A restaurant robot, 93 kg when loaded, rolls on four bought swivel castors, one pair under the front of its base plate and one under the rear. This piece joins a pair to the plate. The plate is 5 mm steel with its underside 107 mm above the floor, and has two countersunk M6 holes 84 mm apart. The castors measure 87 mm from floor to seat, trail by 20 mm, have M10 × 15 stems with a collar 17 mm across flats, and swivel 130 mm apart, in line with the holes and centred on them. If the robot rocks onto one pair, each castor pushes up with 460 N, and a sill adds 260 N rearward, 50 mm below the seat. Floors are mopped wet. 1,200 are needed a year.

The plate is 107 mm up and the castors seat at 87, so the piece has to fill 20 mm. A plain flat bar does that: 160 × 30 × 20 mm, sawn, then drilled and tapped in a jig.

The upward load mostly squeezes the bar against the plate, but the wheels trail 5 mm beyond the bar's edge, so it also tips it: 2 × 460 N × 5 mm = 5 N m. The sill's push, 70 mm below the plate, adds 2 × 260 N × 70 mm = 36 N m. Over the 15 mm from the screws to the bar's edge, that pulls each of the two screws with about 1,400 N. An M6 × 20 screw has 15 mm of thread in the bar, ample in 6061-T6.

All four holes are tapped right through. The M10 stems use 15 of the 20 mm and stay clear of the plate. The 30 mm width seats the whole collar. In aluminium the bar weighs about 0.25 kg, against 0.72 kg in steel, and it needs no plating on a wet floor.

The part in CadQuery (millimetres):

```python
"""Castor bar. Brings a pair of castors down from the base plate."""

import cadquery as cq

BASE_Z = 107
CASTOR_X = 65
CASTOR_H = 87
CASTOR_STEM_D = 10
CASTOR_BAR_L, CASTOR_BAR_W, CASTOR_BAR_T, CASTOR_BAR_SCREW_X = 160, 30, BASE_Z - CASTOR_H, 42


def pair(x, y=0):
    return [(x, y), (-x, y)]


result = (
    cq.Workplane("XY")
    .rect(CASTOR_BAR_L, CASTOR_BAR_W)
    .extrude(-CASTOR_BAR_T)
)
for d, x in ((CASTOR_STEM_D, CASTOR_X), (6, CASTOR_BAR_SCREW_X)):
    holes = cq.Workplane("XY").pushPoints(pair(x)).circle(d / 2).extrude(-CASTOR_BAR_T)
    result = result.cut(holes)
```
